A rod aerial, 28 mm across and 206 mm high, screws down on a drone's back by an M12 stud 12 mm long, and needs a firm seat there. Measured from the aerial's axis at the outer skin, an 18 mm hole goes down through 1.4 mm of plastic skin and a nylon pad to a depth of about 9.5 mm, and the wing's fairing begins 26.5 mm aft. The skin is crowned: within 22 mm of the axis it is highest aft, and falls about 1.2 mm from there toward the front and the sides. Air drag is about 4 N at 33 m/s, but someone may knock the tip with 20 N; the aerial's lead joins the stud from below, rain runs over the skin, and one base is needed for each of 60 aircraft a year.

A knock of 20 N at the tip makes about 4.2 N·m at the skin. A thin plastic skin cannot take that at the edge of a hole, so the seat needs a broad foot above and a deep stem below.

The foot is 44 mm across, which leaves 4.5 mm to the fairing. It is 1 mm thick at the rim and rises to 4 mm, where a 32 mm flat supports the whole 28 mm foot of the aerial. The stem is 17.8 mm, bonded in the hole with 0.1 mm all round, and goes 10 mm down, through the pad.

The foot is flat below and sits level, so on the crowned skin it comes down to a 0.1 mm bond line only near its aft edge and stands up to 1.3 mm clear elsewhere. As drawn it neither bears on the skin all round nor keeps rain out: it must be bedded in thickened epoxy over its whole underside, wiped to a fillet round the rim.

The M12 thread runs through all 14 mm, so the 12 mm stud seats before it runs out of thread, and its end stays open to the lead. Rain could creep down that thread into the pod, so the aerial's foot must be screwed down on a bead of sealant. Round the thread the stem's section is about 440 mm³: 10 MPa in the knock.

It is a plain turned part in 6061, painted like the skin.

CAD program (CadQuery, mm):

```python
"""Mast base."""

import cadquery as cq

GLUE = 0.1
MAST_HOLE = 18

MAST_BASE = [(6, -10), (MAST_HOLE / 2 - 0.6, -10), (MAST_HOLE / 2 - GLUE, -9.5), (MAST_HOLE / 2 - GLUE, 0), (22, 0), (22, 1), (16, 4), (6, 4)]

result = cq.Workplane("XZ").polyline(MAST_BASE).close().revolve(360, (0, 0), (0, 1))
```
